The cover of a small indoor quadcopter shields its board and carries its camera and trim through 2 m falls; 50,000 a year. From the centre of the post tops, nose forward: 1.4 mm screws with 4.2 mm collars hold it on posts 18.4 mm left, right and behind, where it also presses on 5 mm dampers. The 10.5 mm lens has its front 18.8 mm forward and 14.4 mm up, tilted up 30 degrees; its holder takes two 1.4 mm self-tapping screws, 3.2 mm either side, 1.5 mm forward, against faces 15.3 mm up. Aerials reach 15.8 mm up. Barbed pegs enter the roof: 1 x 1.8 mm at ±6.7, 11.6 forward, catching 17.3 up, and 1.3 x 2 mm at ±6.2, 0.4 back, catching 16.2 up. A fin's 2.1 x 0.9 mm forked tongue enters from behind, top face 12.5 up, catching 10 back; from 14 back, a heel 0.4 mm deep lies under it.

Polypropylene takes knocks without cracking, and a roof about 0.8 mm thick keeps the cover light; the cheeks are mostly thicker, but thin to about 0.65 mm beside the vents and 0.4 mm at the windows' edges. It is injection moulded. The room inside narrows all the way up, so that the core can draw out downward. The rear foot is cut off within the thickness of the tail's wall, which stays smooth inside: whole, the round foot would jut about 0.1 mm into the room, and the block that joins it to the wall about 0.3 mm, and they would catch the core. Four slides do the rest: one per side for cheek, window, vent and arch, one for the lens opening, one for the fin's slot.

Three feet, 1.2 mm thick and 6.4 mm across, spread the screws' load over the dampers. The lens opening is 11.4 x 11.2 mm, a little larger than the barrel. Two bosses under the roof have 1.1 mm pilot holes for the holder's screws.

The peg holes have room on their outboard side, so that the pegs can spring aside while their barbs pass. Sloping ledges under the roof then catch the barbs and still let the trim pull off. A short sleeve round the slot, inside the tail, gives the fin's barbs an end face to catch on.

The part in build123d (millimetres):

```python
"""Canopy. The origin lies 16.2 below the centre of the post tops; the nose points to -y, left is +x and up is +z."""

from functools import cache
from math import cos, hypot, radians, sin, sqrt, tan
from build123d import *

UP = (Align.CENTER, Align.CENTER, Align.MIN)
SIDES = (1, -1)
BOARD_PATTERN = 26  # the standard whoop board square, set as a diamond
POST_AT = BOARD_PATTERN / sqrt(2)
POST_TOP = 16.2
POST_PILOT = 1.1
CANOPY_WALL, CANOPY_Z, FAN_Y = 0.8, POST_TOP, -4
SIDE_Y = (-24, -19, -15, -12, -9, -6, -3, 0, 4, 9, 18)
SIDE_ROWS = {
    16.2: (5.8, 6.2, 7.7, 9.3, 11.4, 14.7, 19.2, 20.0, 14.6, 9.2, 8.0),
    17.0: (6.1, 6.3, 7.6, 9.2, 11.1, 14.1, 17.3, 17.5, 13.6, 9.2, 8.0),
    18.0: (6.4, 6.4, 7.6, 9.0, 10.8, 13.2, 15.0, 14.9, 12.6, 9.2, 8.0),
    19.5: (6.9, 6.6, 7.6, 8.9, 10.4, 12.1, 13.2, 13.1, 11.6, 9.2, 8.0),
    22.0: (7.6, 7.0, 7.7, 8.7, 9.8, 11.0, 11.7, 11.6, 10.7, 9.1, 8.0),
    25.0: (8.4, 7.6, 7.9, 8.7, 9.5, 10.3, 10.7, 10.6, 10.0, 8.9, 8.0),
    28.5: (9.5, 8.5, 8.5, 9.1, 9.7, 10.3, 10.6, 10.5, 10.1, 9.2, 8.3),
    33.0: (11.2, 10.2, 10.0, 10.4, 10.9, 11.4, 11.7, 11.6, 11.2, 10.3, 9.4),
    39.5: (13.6, 12.6, 12.3, 12.6, 13.0, 13.5, 13.8, 13.7, 13.3, 12.4, 11.4),
}
ROOM_ROWS = {
    15.4: (4.8, 5.4, 6.7, 8.4, 10.6, 13.6, 16.4, 16.4, 11.8, 8.3, 7.4),
    17.0: (4.7, 5.3, 6.6, 7.9, 9.7, 12.1, 13.8, 13.8, 11.1, 8.2, 7.3),
    19.5: (4.6, 5.2, 6.5, 7.5, 8.8, 10.4, 11.5, 11.6, 10.3, 8.1, 7.2),
    23.0: (4.5, 5.1, 6.4, 7.3, 8.2, 9.1, 9.9, 10.3, 9.6, 8.0, 7.1),
    27.5: (4.4, 5.0, 6.3, 7.2, 8.1, 8.9, 9.6, 9.7, 9.1, 7.9, 7.0),
    33.0: (4.3, 4.9, 6.2, 7.1, 8.0, 8.8, 9.4, 9.5, 8.9, 7.8, 6.9),
    39.5: (4.1, 4.7, 6.0, 6.9, 7.8, 8.6, 9.2, 9.3, 8.7, 7.6, 6.7),
}
CROWN_ROWS = {
    -15: (19.6, 4.3, 17.7, 0, 15.6),
    0: (18.7, 4.3, 16.8, 0, 14.6),
    15: (18.7, 4.5, 16.7, 0, 14.5),
    30: (19.4, 5.4, 17.8, 0.1, 14.9),
    45: (20.8, 6.4, 19.4, 0.3, 15.5),
    60: (22.3, 7.2, 19.8, 0.4, 15.5),
    75: (22.1, 8.0, 18.4, 0.4, 14.7),
    90: (21.0, 8.5, 17.3, 0.4, 14.0),
    105: (20.4, 8.6, 16.9, 0.4, 13.8),
    120: (20.6, 8.2, 17.5, 0.4, 14.3),
    135: (20.7, 6.9, 19.0, 0.3, 15.0),
    150: (21.6, 5.4, 19.9, 0.1, 15.2),
    165: (20.4, 4.6, 19.3, 0, 14.8),
    180: (20.2, 4.4, 19.3, 0, 14.7),
    195: (21.3, 4.4, 20.3, 0, 15.5),
}
STEP_W, SHOULDER_BULGE, HEM = 0.2, 0.25, 3
FOOT_D = 6.4
FOOT_T = 1.2
FOOT_EDGE = 0.35
FOOT_HOLE = 1.6
REAR_FOOT_FROM = 15.5  # the y at which the rear foot starts, within the tail's wall
WINDOW = [((-13.0, 19.3), 0.6, (-15.6, 18.9)), ((-11.6, 21.8), 0.8, (-13.6, 23.6)), ((-8.3, 23.6), 1.1, (-9.6, 26.3)), ((-4.9, 23.2), 1.1, (-4.9, 25.8)),
          ((-4.0, 21.6), 1.1, (-2.7, 22.9)), ((-5.8, 19.6), 1.1, (-5.0, 19.2)), ((-8.8, 18.4), 0.9, (-8.5, 17.6)), ((-11.3, 18.4), 0.7, (-12.4, 17.5))]
DISH_CURVE = 0.65  # of its depth, half way in
VENT_AT, VENT, VENT_TILT = (0.1, 26.6), (3, 1.1), 35
ARCH = [(-1.0, 17.5), (-1.1, 18.8), (-0.2, 20.6), (1.8, 23.3), (4.2, 26.0), (7.0, 26.6), (11.0, 24.0), (17, 17.5)]
SPINE_W = 5.6
LENS_HOLE = (11.4, 11.2)
LENS_HOLE_AT = (-11.5, 30.3)
HOLDER_Z = 31.5
HOLDER_SCREW_AT = (3.2, -1.5)
BOSS_OUT = 2.8
TRIM_T = 0.9
FIN_ROOT = (14, 28.7)
FIN_W = (2.1, 1.2)
VISOR_PEG, HORN_PEG = (6.7, -11.6, 1, 1.8, 33.5, 0.45), (6.2, 0.4, 1.3, 2, 32.4, 0.4)
PEG_TIGHT = 0.08
PEG_PLAY = 0.1
PEG_LEAD_IN = 0.15
PEG_CORNER = 0.25
LEDGE = 0.7
BARB_L, BARB_BACK = 1.4, 60  # a barb's back slopes, so that the trim pulls off by hand
FIN_HEEL = 0.4
FIN_CATCH, FIN_SEAT_WALL = 10, 0.7  # the y at which its barbs catch, on the end of a sleeve under the roof
FIN_MOUTH = (12.6, 1)  # the slot's mouth: from which y, and how far it stands open over the fin


def polar(r, angle):
    return r * cos(radians(angle)), r * sin(radians(angle))


def rate(values, places, k):
    """How fast a row of sizes changes at its k-th place."""
    a, b = max(k - 1, 0), min(k + 1, len(values) - 1)
    return (values[b] - values[a]) / (places[b] - places[a])


def halved(rows):
    """Rows of points, with one more half way between each two, on smooth ribs: a loft through few sections ripples."""
    ribs = [Edge.make_spline(list(rib), parameters=list(range(len(rows)))).geom_adaptor() for rib in zip(*rows)]
    return [[Vector(rib.Value(step / 2)) for rib in ribs] for step in range(2 * len(rows) - 1)]


def flipped(points):
    return [Vector(-p.X, p.Y, p.Z) for p in reversed(points)]


@cache
def flanks(inside=False):
    """The body between the two cheeks, or the room between their inner faces."""
    rows, sections = ROOM_ROWS if inside else SIDE_ROWS, []
    for left in halved([[Vector(x, y, z) for x, y in zip(row, SIDE_Y)] for z, row in rows.items()]):
        right = flipped(left)
        sections.append(Wire([Edge.make_spline(left, parameters=list(SIDE_Y)), Edge.make_line(left[-1], right[0]),
                              Edge.make_spline(right, parameters=[-y for y in reversed(SIDE_Y)]), Edge.make_line(right[-1], left[0])]))
    return Solid.make_loft(sections)


def cheek_x(y, z):
    return max(p.X for p, _ in flanks().find_intersection_points(Axis((0, y, max(z, CANOPY_Z + 0.1)), (1, 0, 0))))


def crown_row(k, wall):
    """The left half of one row of the crown, from the ridge over the shoulder and out round it."""
    angles, rows = [radians(a) for a in CROWN_ROWS], list(CROWN_ROWS.values())
    ridge, crease_x, crease_r, step, edge_r = rows[k]
    at = lambda p: Vector(p.X, FAN_Y - p.Y * cos(angles[k]), CANOPY_Z + p.Y * sin(angles[k]))
    inward = lambda way: Vector(way.Y, -way.X).normalized()
    _, y, z = at(Vector(0, edge_r))
    top, crease, edge = Vector(0, ridge), Vector(crease_x, crease_r), Vector(cheek_x(y, z), edge_r)
    quarter, band = Vector(crease_x / 2, ridge + 0.32 * (crease_r - ridge)), (edge - crease).normalized()
    root = crease + band * STEP_W - Vector(0, step)
    hem = edge + (edge - root).normalized() * HEM
    if wall:
        sink = wall * hypot(1, rate([row[0] for row in rows], angles, k) / ridge)
        half = [p + inward(way) * sink for p, way in ((top, Vector(1, 0)), (quarter, crease - top), (root, edge - quarter), (edge, band), (hem, band))]
    else:
        half = [top, quarter, crease, root, (root + edge) / 2 - inward(band) * SHOULDER_BULGE * step, edge, hem]
    return [at(p) for p in (*half, Vector(22, half[-1].Y), Vector(22, 32))]


def crown(wall):
    """All that lies outside nose, roof, shoulders and tail. Outside, the roof stands a small step above the shoulders; inside, they are one vault."""
    sections = []
    for row in halved([crown_row(k, wall) for k in range(len(CROWN_ROWS))]):
        roof, rest = row[:5 if wall else 3], [*row[-3:], *flipped(row[-3:])]
        edges = [Edge.make_spline([*flipped(roof[1:]), *roof], parameters=list(range(2 * len(roof) - 1)))]
        for crease, *shoulder in () if wall else (row[2:7], flipped(row[2:7])[::-1]):
            edges += [Edge.make_line(crease, shoulder[0]), Edge.make_spline(shoulder, parameters=[0, 1, 2, 4])]
        sections.append(Wire([*edges, *[Edge.make_line(a, b) for a, b in zip(rest, rest[1:])]]))
    return Solid.make_loft(sections)


@cache
def hood(wall=0.0):
    """The canopy's outer body or, with a wall, the room inside it."""
    with BuildPart() as body:
        add(flanks(inside=wall > 0))
        add(crown(wall), mode=Mode.SUBTRACT)
    return body.part.solids().sort_by(SortBy.VOLUME)[-1]


@cache
def side_openings():
    """Dished window, vent and arch of the left side."""
    loops = [[], [], [], [], []]  # inside the room, the window's edge, half way up the dish, just over its rim, outside the foot
    for edge, sink, rim in WINDOW:
        half = [(a + b) / 2 for a, b in zip(edge, rim)]
        places = [(SPINE_W / 2, edge), (cheek_x(*edge) - sink, edge), (cheek_x(*half) - DISH_CURVE * sink, half), (cheek_x(*rim) + 0.2, rim), (POST_AT + FOOT_D, rim)]
        for loop, (x, (y, z)) in zip(loops, places):
            loop.append(Vector(x, y, z))
    rings = [Wire([Edge.make_spline(loop, periodic=True, parameters=list(range(len(loop) + 1)))]) for loop in loops]
    walls = [face for part in (rings[:2], rings[1:4], rings[3:]) for face in Shell.make_loft(part).faces()]
    with BuildPart() as cut:
        add(Solid(Shell([Face(rings[0]), *walls, Face(rings[-1])])))
        with BuildSketch(Plane.YZ.offset(SPINE_W / 2)):
            with Locations(VENT_AT):
                SlotOverall(*VENT, rotation=VENT_TILT)
            with BuildLine():
                Spline(*ARCH)
                Polyline(ARCH[-1], (ARCH[-1][0], CANOPY_Z - 1), (ARCH[0][0], CANOPY_Z - 1), ARCH[0])
            make_face()
        extrude(amount=POST_AT + FOOT_D - SPINE_W / 2)
    return cut.part


@cache
def feet():
    with BuildPart() as foot:
        with Locations((0, 0, CANOPY_Z)), PolarLocations(POST_AT, 3, angular_range=270):
            Cylinder(FOOT_D / 2, FOOT_T, align=UP)
        fillet(foot.edges().group_by(Axis.Z)[-1], FOOT_EDGE)
        with Locations((0, POST_AT, CANOPY_Z)):
            Box(SPINE_W, 3.4, FOOT_T, align=(Align.CENTER, Align.MAX, Align.MIN))
        with Locations((0, REAR_FOOT_FROM, CANOPY_Z)):  # nothing juts into the room, where it would catch the core
            Box(FOOT_D, 1, FOOT_T, align=(Align.CENTER, Align.MAX, Align.MIN), mode=Mode.SUBTRACT)
    return foot.part


def pegs(peg, wider=0.0, longer=0.0):
    """The two upright pegs of an arched trim, or the holes for them."""
    x, y, wide, long, catch, _ = peg
    with BuildPart() as pins:
        with BuildSketch(Plane.XY.offset(catch - BARB_L)), Locations((x, y), (-x, y)):
            RectangleRounded(wide + wider, long + wider + longer, PEG_CORNER)
        extrude(amount=10)
        if not wider:
            chamfer(pins.edges().group_by(Axis.Z)[0], PEG_LEAD_IN)
    return pins.part


@cache
def canopy_bosses():
    """Two bosses for the camera's holder, a ledge that lies on the back of each barb of visor and horns, and a sleeve for the fin."""
    with BuildPart() as bosses:
        with Locations(*[(side * HOLDER_SCREW_AT[0], HOLDER_SCREW_AT[1], HOLDER_Z) for side in SIDES]):
            Cone(BOSS_OUT / 2, BOSS_OUT / 2 + 0.1, 6, align=UP)
            Cylinder(POST_PILOT / 2, 3.6, align=UP, mode=Mode.SUBTRACT)
        for x, y, wide, long, catch, _ in (VISOR_PEG, HORN_PEG):
            face, slope = x - wide / 2, 1 / tan(radians(BARB_BACK))
            with BuildSketch(Plane.XZ.offset(-y)):
                Polygon((face - LEDGE, catch - LEDGE * slope), (face + PEG_PLAY, catch + PEG_PLAY * slope), (face + PEG_PLAY, catch + 3), (face - LEDGE, catch + 3), align=None)
                mirror(about=Plane.YZ)
            extrude(amount=long / 2 - PEG_CORNER - PEG_PLAY / 2, both=True)
        with BuildSketch(Plane.XY.offset(FIN_ROOT[1] - TRIM_T - FIN_HEEL - FIN_SEAT_WALL)), Locations((0, FIN_CATCH)):
            Rectangle(FIN_W[0] + 2 * FIN_SEAT_WALL, 6, align=(Align.CENTER, Align.MIN))
        extrude(amount=6)
    return bosses.part


@cache
def canopy_room():
    with BuildPart() as room:
        add(hood(CANOPY_WALL))
        add(canopy_bosses(), mode=Mode.SUBTRACT)
    return room.part


def lens_opening():
    with BuildPart() as opening:
        with BuildSketch(Plane.XZ.offset(-LENS_HOLE_AT[0])), Locations((0, LENS_HOLE_AT[1])):
            Ellipse(LENS_HOLE[0] / 2, LENS_HOLE[1] / 2)
        extrude(amount=20)
    return opening.part


def foot_holes():
    with BuildPart() as holes, Locations(*[(*polar(POST_AT, a), CANOPY_Z) for a in (0, 90, 180)]):
        Cylinder(FOOT_HOLE / 2, FOOT_T, align=UP)
    return holes.part


def peg_holes():
    """A pair of holes has room outboard, where its pegs spring aside to let their barbs through."""
    with BuildPart() as holes:
        for x, y, wide, long, catch, proud in (VISOR_PEG, HORN_PEG):
            room = proud + PEG_TIGHT + PEG_PLAY
            add(pegs((x + room / 2, y, wide + room, long + PEG_TIGHT + PEG_PLAY, catch - BARB_L, 0), -PEG_TIGHT))
    return holes.part


@cache
def fin_slot():
    """A plain slot through the tail, along y; its floor steps down for the fin's heel."""
    (heel, top), (mouth, over), out = FIN_ROOT, FIN_MOUTH, POST_AT
    floor = top - TRIM_T + PEG_TIGHT / 2
    with BuildPart() as slot:
        with BuildSketch(Plane.YZ):
            Polygon((FIN_CATCH - BARB_L, floor), (heel, floor), (heel, floor - FIN_HEEL - PEG_PLAY), (out, floor - FIN_HEEL - PEG_PLAY), (out, top + over),
                    (mouth, top + over), (mouth - over, top), (FIN_CATCH - BARB_L, top), align=None)
        extrude(amount=(FIN_W[0] + PEG_PLAY) / 2, both=True)
    return slot.part


@cache
def make_canopy():
    with BuildPart() as canopy:
        add(hood())
        add(canopy_room(), mode=Mode.SUBTRACT)
        add(side_openings(), mode=Mode.SUBTRACT)
        mirror(side_openings(), Plane.YZ, mode=Mode.SUBTRACT)
        add(feet())
        add(lens_opening(), mode=Mode.SUBTRACT)
        add(foot_holes(), mode=Mode.SUBTRACT)
        add(peg_holes(), mode=Mode.SUBTRACT)
        add(fin_slot(), mode=Mode.SUBTRACT)
    return canopy.part


result = make_canopy()
```
